Under a 1.2 mm sheet brace hangs a steel latch plate, 2 mm thick, that must slide 4 mm and stop at both ends. Two of these guides carry it. Measured down from the brace's underside, the plate needs a little more than its own 2 mm. Its slots are 4.2 mm wide and 8 mm long. An M2 x 4 screw comes from above through the brace and must hold the guide firmly while the plate stays free. When the upper hull is snapped on, the plate is pressed down with about 10 N. The place is dry but dusty and gets no oil. Yearly need: 6,000.

The screw must clamp the guide, not the plate. The guide is therefore a shouldered nut: a neck 4 mm across and 2.2 mm long butts against the brace and leaves the 2 mm plate 0.2 mm of play. The neck also sets the stroke, since 8 mm of slot less 4 mm of neck is 4 mm.

The head is 7 mm across and 1.5 mm thick, so it overlaps the slot by 1.4 mm on each side, ample for 10 N.

Brass C360 slides on steel without oil and turns and taps quickly. The M2 thread runs right through the 3.7 mm length, and the screw reaches 2.8 mm into it. Outer corners have small chamfers so that they don't scrape the plate.

The model, in CadQuery:

```python
"""Latch guide. A shouldered nut: its screw draws it against the brace, and the latch plate slides on its head.

The head's lower face lies on z = 0, and the neck points up and meets the brace's underside at z = 3.7.
"""

import cadquery as cq

GUIDE = (4, 2.2)
GUIDE_HEAD = (7, 1.5)
LEAD = 0.3  # a lead-in on each outer corner

guide = (
    cq.Workplane("XY")
    .circle(GUIDE_HEAD[0] / 2)
    .extrude(GUIDE_HEAD[1])
    .edges("%CIRCLE")
    .chamfer(LEAD)
    .faces(">Z")
    .workplane()
    .circle(GUIDE[0] / 2)
    .extrude(GUIDE[1])
    .faces(">Z")
    .edges()
    .chamfer(LEAD)
    .faces(">Z")
    .workplane()
    .hole(2)
)

result = guide
```
